A robot's upper arm starts with a drive that twists it, and this part carries that drive and passes its load on to the elbow. From the drive's output face, z = 0, the arm runs along +z. The drive is 58 mm across and 64 long, with a 40 mm nose, a mounting face at z = 5 and six M3 threads on a 50 mm circle; the shoulder's yoke turns in front of z = 0. Two cable plugs leave it sideways near z = 59 and need 25 mm of width, on opposite sides in the left and right arm, which share this part. The elbow's frame enters from z = 77 with a round spigot, 58.4 mm across and 11 long, with four radial M4 threads at z = 71.5. Bending and twist reach 36 N m. That is 400 a year, indoors.

The load wants a tube and the drive is round, so the sleeve is turned from 6061 and then slotted from four sides.

It is 64 mm across with a 58.5 mm bore, which leaves a wall of 2.75 mm. A 4 mm front wall takes the drive's screws, countersunk so that the yoke turns clear of them. The far end fits over the elbow's spigot with 0.1 mm of play, and four M4 screws hold it in shallow spot faces.

Plug openings of 25 x 12 mm lie on both sides, so one piece serves both arms. They make the weakest section in bending: a little over half of the tube's 7,800 mm³ section modulus remains, and 36 N m gives about 9 MPa. That leaves ample room for eight more slots, 26 x 9 mm, which save weight and bare the drive's housing to the air. Twist works hardest on these slots: 36 N m is about 1,180 N round the wall, mostly borne by the four 20 mm strips between them, and bends the strips to about 20 MPa. That is still under a tenth of the yield strength of 6061-T6.

CAD program (CadQuery, mm):

```python
"""Arm sleeve. A slotted cup round the twist drive."""

import cadquery as cq

LEAD_IN = 0.4
CLEAR = {2: 2.4, 3: 3.4, 4: 4.5, 5: 5.5, 6: 6.6}  # ISO 273 medium
SUNK = 2.24  # ISO 10642 head, in diameters

# The small drive
D = 58
NOSE = 40  # pilot of the housing
FACE = 5  # mounting face, behind the output face
MOUNT = (3, 6, 50, 8)  # screw, count, circle, length
GEAR_END = 26
MOTOR = (50, 14, 35, 26, 4)  # outside, stack, air gap diameter, rotor bore, end winding
PORT = (9, 12.5)  # notch for the sockets: from x, half width
STACK_Z = GEAR_END + 0.5 + MOTOR[4]
SHIELD_Z = STACK_Z + MOTOR[1] + MOTOR[4] + 0.5
LENGTH = SHIELD_Z + 15

NOSE_Z = 1
SLEEVE_D, SLEEVE_BORE, SLEEVE_END, SPIGOT = 64, D + 0.5, 77, 11

outside, bore, nose = SLEEVE_D / 2, SLEEVE_BORE / 2, NOSE / 2

# Cup, with the bore for the drive's nose
sleeve = (
    cq.Workplane("XZ")
    .polyline([
        (nose, NOSE_Z),
        (outside - 2, NOSE_Z),
        (outside, NOSE_Z + 2),
        (outside, SLEEVE_END - LEAD_IN),
        (outside - LEAD_IN, SLEEVE_END),
        (bore + LEAD_IN, SLEEVE_END),
        (bore, SLEEVE_END - LEAD_IN),
        (bore, FACE),
        (nose + LEAD_IN, FACE),
        (nose, FACE - LEAD_IN),
    ])
    .close()
    .revolve(360, (0, 0, 0), (0, 1, 0))
)

# Countersunk bolt circle that the drive's housing is screwed to
sleeve = (
    sleeve.faces("<Z")
    .workplane(origin=(0, 0, NOSE_Z))
    .polarArray(MOUNT[2] / 2, 180 / MOUNT[1], 360, MOUNT[1])
    .cskHole(CLEAR[MOUNT[0]], SUNK * MOUNT[0], 90, depth=FACE - NOSE_Z)
)

for plane in ("YZ", "XZ"):
    slots = (
        cq.Workplane(plane)
        .pushPoints([(-9, 28), (9, 28)])
        .slot2D(26, 9, 90)
        .extrude(SLEEVE_D, both=True)
    )
    sleeve = sleeve.cut(slots)

# for the plugs, on either side so that both arms share the piece
ports = (
    cq.Workplane("XY")
    .box(2 * SLEEVE_D, 2 * PORT[1], 12)
    .edges("|X")
    .fillet(3.5)
    .translate((0, 0, LENGTH - 5))
)
sleeve = sleeve.cut(ports)

# Screw holes and the flats under their heads
seat = (
    cq.Workplane("YZ", origin=(SLEEVE_D / 2 - 0.6, 0, SLEEVE_END - SPIGOT / 2))
    .circle(CLEAR[4] / 2)
    .extrude(-4)
    .faces(">X")
    .workplane()
    .circle(8 / 2)
    .extrude(2)
)
for a in (0, 90, 180, 270):
    sleeve = sleeve.cut(seat.rotate((0, 0, 0), (0, 0, 1), a))

result = sleeve
```
